The root of a prosthetic thumb, with its greased joints and motor wires, has to be covered while the thumb swings 68° and bends 70°; 200 covers a year. From the wrist centre (x to the fingers, y to the little finger, z out of the back), the palm has an oval neck of about 45 × 35 mm near (24, −32, −19), with a groove 1.6 mm wide and 1.1 mm deep; the thumb's collar, 18 × 19 mm with a groove 2.2 mm wide and 1.1 mm deep, is centred at (48, −60, −35) and faces along (0.75, −0.58, −0.31) when the thumb lies at the side of the hand. The cover must keep out dust and splashes, withstand silicone grease, sweat and sunlight, and resist the thumb with no more than 0.2 N m.

Silicone grease would swell a silicone rubber, so I choose EPDM, which also stands sunlight and sweat. It is soft, about 35 Shore A, with a 1 mm wall.

A smooth sleeve would have to stretch as the thumb swings out. Four folds let it unroll instead. The travel is uneven: the web side is drawn out most when the thumb is opposed and open. The folds are therefore deeper there, and I estimate that pose uses 94% of the wall's length and costs 0.1 N m. Both need a test.

Each end has an inward lip that sits in its neighbour's groove. At the palm the lip is moulded 0.2 mm tighter than the groove's floor, so it grips before the adhesive sets, and a thicker bead backs it.

The piece is pressed between two mould halves over a core, and stripped off toward the thumb end. The soft rubber stretches over the core's folds.

The model, in FreeCAD:

```python
"""Bellows."""

import math
import FreeCAD as App
import Part
from FreeCAD import Vector


def sin(degrees):
    return math.sin(math.radians(degrees))


def cos(degrees):
    return math.cos(math.radians(degrees))


def polar(radius, degrees):
    return radius * cos(degrees), radius * sin(degrees)


X = Vector(1, 0, 0)
Y = Vector(0, 1, 0)


def placed(x, y, z):
    return App.Placement(Vector(x, y, z), App.Rotation())


def turned(x, y=0):
    return App.Placement(Vector(), App.Rotation(X, x) * App.Rotation(Y, y))


SWING_Y = -23
SWING_Z = -15.5
LATERAL = 62
THUMB_X = 31
THUMB_OUT = 7
THUMB_ANGLE = 41
THUMB_COLLAR = 24
THUMB_ROWS = [(24, 9.8, 4.6, 25.2, 2.1), (36, 9.8, 4.8, 25.1, 2.1), (45, 9.7, 5.4, 25, 2.2), (56, 9.2, 6.8, 24.9, 2.2), (68, 9, 7.7, 24.8, 2.2), (77, 9.6, 6.3, 24.2, 2.2),
              (83, 9.2, 6.2, 22.5, 2.1), (88, 6.8, 8.3, 20, 2), (90.7, 3.6, 11.1, 17.1, 2), (91.4, 1, 13.2, 15, 2)]  # x, half width, z0, z1, fullness
CUFF = 35.5
DUCT_W = 3
DUCT_TOP = 23.4
BOND_LINE = 0.05
DUCT = [(20, 14), (80.8, 14), (80.8, 20), (75.5, DUCT_TOP), (20, DUCT_TOP)]  # the motor's leads turn back in it
BELLOWS = [(26, -12, -2.5, 50, 90, 23.6, 17, 4.6), (24.4, -32.5, -19, 40, 86, 22.5, 17.6, 2.9),
           (24.9, -35.8, -22.3, 40, 80.5, 18.5, 13.2, 2.6), (25.4, -39.9, -23.8, 40, 74.5, 19.4, 15.8, 2.4), (28.3, -42.3, -25.3, 41, 71, 14.1, 11.2, 2.3),
           (31.6, -46.5, -27.4, 43, 62, 15.2, 14.2, 2.3), (35.6, -49.1, -29.6, 50, 55, 11.4, 10.8, 2.2), (39.5, -52.5, -31.5, 56, 46, 11.9, 11.5, 2.1)]
BELLOWS_WALL, WEB_SIDE = 1, 45  # the side that the opposed, open thumb draws out
FOLDS = [(0, 0), (1.6, 0), (-0.5, 3.4), (1.8, -0.4), (-0.5, 1.7), (1.8, -0.6), (-0.5, 0.3), (1.8, -0.5), (0, 0)]  # each section's radius as a crest or root, and its extra depth on the web side
CUFF_SIZE, CUFF_SEAT, CUFF_LIP = (10.4, 10.1, 2.1), 0.7, 2.2
LIP = 1.1
LIP_GRIP = 0.2
BEAD = 1.3
MOUND = 3.5
GROOVE_FROM, GROOVE_TO, NECK_TOP, BEAD_TOP = 0.3, 1.9, 3.1, 4.5  # heights over the mound at the thumb's root
HAND_ROLL = 8
HAND_ROWS = [(-4, -24, 24, -24, 24, 2, 2), (1, -24.4, 24.4, -24.4, 24.6, 2, 2), (12, -26.5, 28, -24.5, 25.6, 2.1, 2.3), (24, -29.5, 32.3, -23, 25.5, 2.3, 3),
             (38, -32, 33.5, -20, 24.3, 2.5, 4.5), (50, -34, 35, -19.5, 22.8, 2.7, 4.5), (62, -36, 36.3, -18, 20.5, 3.5, 4),
             (74, -37.3, 37, -15.5, 17.6, 4.7, 3.8), (90, -37.5, 37, -14.5, 15, 5.5, 3.8)]
HUMPS = [(-27, 1.2), (-9.5, 2), (8, 1.8), (25.5, 1.4)]  # y and height over each knuckle
ROLLED = turned(-HAND_ROLL)
BLOCK = placed(0, SWING_Y, SWING_Z) * turned(-LATERAL)
THUMB_ON_BLOCK = placed(THUMB_X, 0, -THUMB_OUT) * turned(0, THUMB_ANGLE) * turned(180)
THUMB = BLOCK * THUMB_ON_BLOCK


def at(frame, x=0, y=0, z=0):
    """A point of a frame, seen from outside it."""
    return frame.multVec(Vector(x, y, z))


BELLOWS.append((*at(THUMB, CUFF, 0, sum(THUMB_ROWS[1][2:4]) / 2), LATERAL, THUMB_ANGLE, *CUFF_SIZE))


def faired(rows, count):
    """Rows at even steps, on curves that pass through the given ones and never overshoot them."""
    steps = [math.hypot(b[0] - a[0], max(abs(v - u) for u, v in zip(a[1:5], b[1:5]))) for a, b in zip(rows, rows[1:])]
    rates = [[(v - u) / h for u, v in zip(a, b)] for a, b, h in zip(rows, rows[1:], steps)]
    slopes = [rates[0], *([2 * p * q / (p + q) if p * q > 0 else 0 for p, q in zip(a, b)] for a, b in zip(rates, rates[1:])), rates[-1]]
    out = []
    for i in range(count):
        s, k = i * sum(steps) / (count - 1), 0
        while k < len(steps) - 1 and s > steps[k]:
            s, k = s - steps[k], k + 1
        t, h = s / steps[k], steps[k]
        out.append([(1 + 2 * t) * (1 - t) ** 2 * a + t * (1 - t) ** 2 * h * p + t * t * (3 - 2 * t) * b + t * t * (t - 1) * h * q
                    for a, b, p, q in zip(rows[k], rows[k + 1], slopes[k], slopes[k + 1])])
    return out


def outline(x, y0, y1, z0, z1, above, below=None, swell=None, points=24):
    """Points round a row; swell(x, y, turn) moves them."""
    ring = []
    for k in range(points):
        turn = 360 * (k + 0.5) / points - 90
        n = above + ((below or above) - above) * min(max(0.5 - sin(turn), 0), 1)
        r = (abs(cos(turn)) ** n + abs(sin(turn)) ** n) ** (-1 / n)
        y, z = (y0 + y1 + (y1 - y0) * r * cos(turn)) / 2, (z0 + z1 + (z1 - z0) * r * sin(turn)) / 2
        ring.append(Vector(x, y, z) + (swell(x, y, turn) if swell else Vector()))
    return ring


def closed(ring):
    curve = Part.BSplineCurve()
    curve.interpolate(Points=ring, PeriodicFlag=True, Parameters=[float(i) for i in range(len(ring) + 1)])
    return Part.Wire([curve.toShape()])


def loft(rings, solid=True):
    return Part.makeLoft([closed(ring) for ring in rings], solid, False, False, 8)


def body(rows, inset=0, count=20, **shaping):
    """A smooth solid along x through the rows."""
    return loft([outline(x, y0 + inset, y1 - inset, z0 + inset, z1 - inset, *n, **shaping) for x, y0, y1, z0, z1, *n in faired(rows, count)])


def bell(value, middle, half):
    return cos(90 * min(abs(value - middle) / half, 1)) ** 2


def hand_swell(x, y, turn):
    """The ball of the thumb, the web before it, the edge of the hand and the knuckle humps."""
    out = 5.5 * bell(x, 26, 30) * bell(turn, 182, 36) - 3.4 * bell(x, 64, 28) * bell(turn, 207, 36) + 2 * bell(x, 60, 32) * bell(turn, 45, 45)
    humps = bell(min(x, 84), 84, 24) * math.sqrt(max(sin(turn), 0)) * sum(high * bell(y, middle, 9) for middle, high in HUMPS)
    return Vector(0, out * cos(turn), out * sin(turn) + humps)


def mound(height):
    """The hand, raised toward the thumb's side round the thumb's root: a level of the neck that holds the bellows."""
    def swell(x, y, turn):
        return hand_swell(x, y, turn) + Vector(0, *polar(MOUND * bell(x, 25, 23) * bell(turn, 185, 50), turn))

    return body(HAND_ROWS, -height, 14, swell=swell, points=56).transformed(ROLLED.toMatrix())


def bellows_ring(k, inset):
    x, y, z, swing, lean, long, wide, full = BELLOWS[k]
    frame = placed(x, y, z) * turned(-swing, lean) * turned(90)

    def crease(x, y, turn):
        return Vector(0, *polar(-FOLDS[k][1] * bell(turn, WEB_SIDE, 130), turn))

    return [at(frame, *p) for p in outline(0, inset - long, long - inset, inset - wide, wide - inset, full, min(full, 2.6), crease)]


def bellows_root(inset=0):
    return loft([bellows_ring(k, inset) for k in (0, 1)])


def flank_normals(k):
    """The outward directions, all round, of the straight wall from one fold to the next."""
    (r0, _), (r1, _) = FOLDS[k:k + 2]
    a, b, normals = bellows_ring(k, r0), bellows_ring(k + 1, r1), []
    for m in range(len(a)):
        along, around = b[m] - a[m], a[(m + 1) % len(a)] + b[(m + 1) % len(a)] - a[m - 1] - b[m - 1]
        lean = (r0 - r1) / along.Length
        normals.append(around.cross(along).normalize() * math.sqrt(1 - lean**2) + along.normalize() * lean)
    return normals


def bellows_bands(inset):
    """The rings of each crest, flank and root in turn."""
    bands, before = [], [(p - q).normalize() for p, q in zip(bellows_ring(1, 0), bellows_ring(1, 1))]
    for k, (radius, _) in enumerate(FOLDS[1:-1], 1):
        normals = [before, flank_normals(k)]
        for i in (0, 1, 0):
            normals[i + 1:i + 1] = [[(p + q).normalize() for p, q in zip(*normals[i:i + 2])]]
        fold = [[centre + n * (radius - inset) for centre, n in zip(bellows_ring(k, radius), ring)] for ring in normals]
        bands += [[bands[-1][-1], fold[0]], fold] if bands else [[bellows_ring(1, inset), *fold[1:]]]
        before = normals[-1]
    return [[bellows_ring(0, inset), bands[0][0]], *bands, [bands[-1][-1], bellows_ring(-1, inset)]]


def bellows_body(inset=0):
    """Four folds from the ball of the thumb to the cuff."""
    sides = [face for band in bellows_bands(inset) for face in loft(band, False).Faces]
    skin = Part.makeCompound(sides + [Part.Face(closed(bellows_ring(k, inset))) for k in (0, -1)])
    skin.sewShape()
    return Part.makeSolid(skin.Shells[0])


def wire_duct():
    points = [Vector(x, -DUCT_W / 2, z) for x, z in DUCT]
    return Part.Face(Part.makePolygon(points + points[:1])).extrude(Y * DUCT_W)


def cuff_prism(under, x0, x1):
    """The thumb's section at the cuff, made smaller all round."""
    _, half, low, high, full = THUMB_ROWS[1]
    return Part.Face(closed(outline(x0, under - half, half - under, low + under, high - under, full))).extrude(X * (x1 - x0))


def cuff_groove(play=0):
    return cuff_prism(-1, CUFF - CUFF_LIP + play, CUFF + play).cut(cuff_prism(CUFF_SEAT + LIP, THUMB_COLLAR, CUFF + 1))


def bellows_outside():
    return bellows_body().fuse(bellows_root(-BEAD).common(mound(BEAD_TOP)))


def bellows_room():
    """The inside, with the seat of the neck's rim and the two lips."""
    room = bellows_body(BELLOWS_WALL)
    room = room.fuse(bellows_root(-BOND_LINE).common(mound(NECK_TOP + BOND_LINE)))
    room = room.cut(mound(GROOVE_TO - BOND_LINE).cut(bellows_root(LIP + LIP_GRIP)))
    return room.cut(cuff_groove(0.1).cut(wire_duct()).transformed(THUMB.toMatrix()))


bellows = bellows_outside()
bellows = bellows.cut(mound(GROOVE_FROM + 0.05))
bellows = bellows.cut(bellows_room())

result = bellows
Part.show(result)
```
